This sleeve carries the lower stem bush of a DN350 water valve and keeps pipe water out of the hub around it; 600 are needed a year. Heights run from the hub's lower shoulder, positive toward the water: the hub's bore opens to 52 mm at the shoulder, is 50 H7 from 3.5 to 54 mm, then a coated band of about 50.3 from 55.5 to 61, with its mouth at 63, and the disc turns at 68. A 39.97 mm stem runs through, in a bought bush 40 x 44 x 30 that should sit as near the disc as sealing allows and presses sideways with 48 kN; below the shoulder, in a 55 mm bore, a 54 mm stem collar with its top at -3.2 can push up with 1.3 kN.

Water must be stopped both along the stem and round the sleeve, ahead of the bush. I turn the sleeve from CuSn12 tube, which stands water and carries 48 kN over the 50 x 29 mm of bore behind the bush at 33 MPa.

It is 67 mm long above its flange, 1 mm short of the disc. The last 12 mm is a nose with an O-ring groove inside and one outside. They are staggered: in one plane, their floors of 44 and 45.5 mm would leave a wall of 0.75 mm. The cords of 2.5 and 3 mm are squeezed about 20%. The bush's 44 mm seat starts right behind the nose, which keeps the stem's overhang short; a 44.6 mm relief lets the bush in from the flange end.

The body is 49.95 mm across for a sliding fit. A flange 53.7 x 3 mm stops on the shoulder and takes the collar's push.

The model, in FreeCAD:

```python
"""Lower stem sleeve. Its flange is shut in between the body and the collar, and keeps the stem from rising."""

import math

import FreeCAD as App
import Part
from FreeCAD import Vector

BORE_HEIGHT = 275  # pipe axis above the floor
COLLAR_ROOF = 35
STEM_D = 40
BUSH_D, BUSH_L, BUSH_FROM = 44, 30, 185  # ISO 3547, lined with PTFE: plain bronze would be too stiff to turn under pressure
SLEEVE_D, SLEEVE_PLAY, SLEEVE_RELIEF_D, SLEEVE_FLANGE_D, SLEEVE_FLANGE_T = 50, 0.05, 44.6, 53.7, 3
NOSE_D, NOSE_BORE, NOSE_L = 49.7, 40.3, 12  # the nose stands in the coated band of the body's bore
NOSE_GROOVES = ((44, 3.2, 3.3), (45.5, 8.4, 4))
NOSE_Z = BUSH_FROM - NOSE_L
LOWER_SLEEVE_L = BORE_HEIGHT - COLLAR_ROOF - NOSE_Z


def nose_groove(length, k):
    """Floor radius and both flanks of the inner (0) or outer (1) groove in a sleeve's nose."""
    across, at, width = NOSE_GROOVES[k]
    return across / 2, [length - at + side * width / 2 for side in (-1, 1)]


def plain_sleeve(length):
    """z = 0 on the flange's upper face, which stops on a shoulder of the body; the bush is pressed in from that end, up to the nose."""
    seat, flange, nose, bore, relief = (SLEEVE_D - SLEEVE_PLAY) / 2, SLEEVE_FLANGE_D / 2, NOSE_D / 2, NOSE_BORE / 2, SLEEVE_RELIEF_D / 2
    step = length - NOSE_L
    radius, c = 0.5, 0.3
    points = [(seat, radius), (seat, step - 1), (nose, step),
              (nose, length - c), (nose - c, length), (bore + c, length), (bore, length - c), (bore, step),
              (BUSH_D / 2, step), (BUSH_D / 2, step - BUSH_L - 1), (relief, step - BUSH_L - 2),
              (relief, c - SLEEVE_FLANGE_T), (relief + c, -SLEEVE_FLANGE_T),
              (flange - 0.3, -SLEEVE_FLANGE_T), (flange, 0.3 - SLEEVE_FLANGE_T), (flange, 0), (seat + radius, 0)]
    corners = [Vector(x, 0, z) for x, z in points]
    inset = radius * (1 - math.sqrt(0.5))
    root = Part.Arc(corners[-1], Vector(seat + inset, 0, inset), corners[0]).toShape()
    profile = Part.Face(Part.Wire(Part.makePolygon(corners).Edges + [root]))
    return profile.revolve(Vector(0, 0, 0), Vector(0, 0, 1), 360)


length = LOWER_SLEEVE_L

sleeve = plain_sleeve(length)
for k, mouth in enumerate((STEM_D / 2, SLEEVE_D / 2)):
    floor, (low, high) = nose_groove(length, k)
    corners = [Vector(floor, 0, low), Vector(floor, 0, high), Vector(mouth, 0, high), Vector(mouth, 0, low)]
    groove = Part.Face(Part.makePolygon(corners + corners[:1]))
    sleeve = sleeve.cut(groove.revolve(Vector(0, 0, 0), Vector(0, 0, 1), 360))

result = sleeve
Part.show(result)
```
